Between an actuator's gear case and its front cap runs a fixed tube, 209.5 mm long, that guides the drive nut and houses the limit switches. Datum: the screw's axis and the tube's rear end, in mm.

Inside, a 25 mm rod slides with the nut. The nut has three lugs, one pointing away from the motor and one 90° to each side of it, 4.1 wide and reaching 14.9 from the axis. They put 3.6 N m on the tube anywhere along a 150 stroke.

On the motor side lies a circuit strip, 24.6 wide and 1.2 thick, its outer face 20.9 from the axis, with solder tails 0.8 behind it. Switches stand 6.4 high on its inner face.

The case grips the first 20.5 and has a 5.9 peg at 11.5, on the motor side. The cap covers the last 13; its ST4.2 tapping screw enters at 203, on the same side. 60,000 a year.

The section never changes along the length, so an extrusion in 6063-T6 forms every guide at once. After that it is only sawn, drilled and anodised.

I make it a D. The round side, 17 mm in radius, follows the lugs closely; the flat stands 24.5 mm out toward the motor, which leaves room for strip, switches and solder tails. The wall is 1.8 mm all round, and the corners are rounded.

Each lug runs between a pair of ribs 2 mm thick and 4.4 mm apart, so it has 0.15 mm of play on each side. Three pairs share the 3.6 N m at about 83 N each.

Two more pairs of short ribs form slots 1.5 mm wide that hold the strip by its edges, so it needs no screws.

Both holes are in the flat, drilled from one side: 6 mm for the peg and 3.3 mm for the tapping screw. The D shape itself keys the tube in the case against turning.

The model, in OpenSCAD:

```openscad
// Outer tube.

$fn = 96;

TUBE_D = [17, 17, 24.5, 85, 3];  // reach, height, flat, flank, corner
PEG_D = 6;  // keys the tube
PEG_Z = 82;
TUBE_Z = 70.5;
TUBE_LENGTH = 209.5;
TUBE_WALL = 1.8;
LUG_WIDTH = 4.1;
LUG_ANGLES = [-90, 0, 90];
GUIDE_R = 13.8;
CAP_SCREW_Z = -6.5;
CAP_PILOT_D = 3.3;
STRIP_X = -20.9;
STRIP_T = 1.2;
STRIP_WIDTH = 24.6;

inside = TUBE_D[2] - TUBE_WALL;
eps = 0.01;

// A D outline about the screw's axis, with its flat toward the motor.
module d_section(size, grow = 0) {
    reach = size[0] + grow;
    height = size[1] + grow;
    flat = size[2] + grow;
    flank = size[3] + grow;
    corner = size[4] + grow;

    circle(reach);
    intersection() {
        translate([-2 * flat, -2 * height]) square([2 * flat, 4 * height]);
        offset(r = corner) offset(delta = -corner) intersection() {
            translate([0, height - flank]) circle(flank, $fn = 720);
            translate([0, flank - height]) circle(flank, $fn = 720);
            square([2 * flat, 4 * height], center = true);
        }
    }
}

module rounded_rectangle(width, height, r) {
    offset(r = r) square([width - 2 * r, height - 2 * r], center = true);
}

module bore() {
    difference() {
        d_section(TUBE_D, -TUBE_WALL);
        // a pair of ribs for each lug of the nut
        for (angle = LUG_ANGLES, way = [1, -1])
            rotate(angle) translate([15, way * (LUG_WIDTH / 2 + 1.15)])
                rounded_rectangle(2 * (15 - GUIDE_R) + 0.2, 2, 0.4);
        // slots for the strip
        for (slot = [[STRIP_X - 1.35, 2.4], [STRIP_X + STRIP_T + 0.95, 1.6]], way = [1, -1])
            translate([slot[0], way * (STRIP_WIDTH / 2 + 0.6)])
                rounded_rectangle(slot[1], 4, 0.4);
    }
}

// A hole through the flat wall.
module flat_hole(d, z) {
    translate([-inside - TUBE_WALL - eps, 0, z]) rotate([0, 90, 0])
        cylinder(d = d, h = TUBE_WALL + 2 * eps);
}

difference() {
    linear_extrude(TUBE_LENGTH) difference() {
        d_section(TUBE_D);
        bore();
    }
    flat_hole(PEG_D, PEG_Z - TUBE_Z);
    flat_hole(CAP_PILOT_D, TUBE_LENGTH + CAP_SCREW_Z);
}
```
